Power and signal leads leave the drone's pod at each wing root through a round socket. Design the carrier that holds this socket in the pod's side wall.

Measure outboard from the wall's inner face, on the socket's axis. The wall ends at 3 mm; the back of the socket's flange must lie at 19 mm. The wall's hole is 27.2 mm, with a half-round notch 3 mm across, centred 13.5 mm aft of the axis. The outer shell has a concentric port of 31 mm, and the carrier goes in through it after the shell is closed.

The socket has a flange of 30 mm and a body of 24 mm that reaches 12 mm inward from it. A half-round key, 2.8 mm across, runs along the body's aft side. Its leads leave inward.

Fitting a wing pushes the socket inward. It must not turn. We need 80 a year.

The push of a wing being fitted should end on the wall, not on a glue line. So the holder has a 27 mm spigot, 3 mm long, for the wall's hole, and then steps out to 30 mm. That shoulder bears on the wall's outer face and still passes the 31 mm port.

A bore of 24.2 mm runs right through, for the socket's body and the leads behind it. The top is at 19 mm, where the flange seats.

Two half-round keys stop rotation. One of 2.8 mm stands on the spigot and enters the wall's notch. A groove of 3 mm inside takes the socket's key; it starts at 6 mm, 1 mm deeper than the key reaches. A 0.4 mm chamfer leads the spigot in.

Keys inside and outside a thin sleeve suit powder printing in PA12, which needs no tool for 80 pieces. Holder and socket are both bonded.

The model, in CadQuery:

```python
"""Socket holder. Brings the wing socket out through the shell; it is keyed in the side wall, and the socket in it"""

import cadquery as cq

PLY = 3
WALL_X = 96
INNER_RIBS = (119, 299, 479, 554, 614)  # inboard faces
POWER_PLUG = (24, 30, 2)
PLUG_KEY = 2.8
HOLDER = 27

top = INNER_RIBS[0] - 2 * POWER_PLUG[2] - WALL_X

holder = (
    cq.Workplane("XY")
    .circle(HOLDER / 2)
    .extrude(PLY)
    .faces(">Z")
    .workplane()
    .circle(POWER_PLUG[1] / 2)
    .extrude(top - PLY)
    .faces(">Z")
    .workplane()
    .hole(POWER_PLUG[0] + 0.2)
    .faces("<Z")
    .edges(cq.selectors.RadiusNthSelector(-1))
    .chamfer(0.4)
)

key = cq.Workplane("XY").center(0, HOLDER / 2 + 0.05).circle(PLUG_KEY / 2).extrude(PLY)
keyway = (
    cq.Workplane("XY")
    .workplane(offset=2 * PLY)
    .center(0, POWER_PLUG[0] / 2)
    .circle((PLUG_KEY + 0.2) / 2)
    .extrude(top - 2 * PLY)
)

result = holder.union(key).cut(keyway)
```
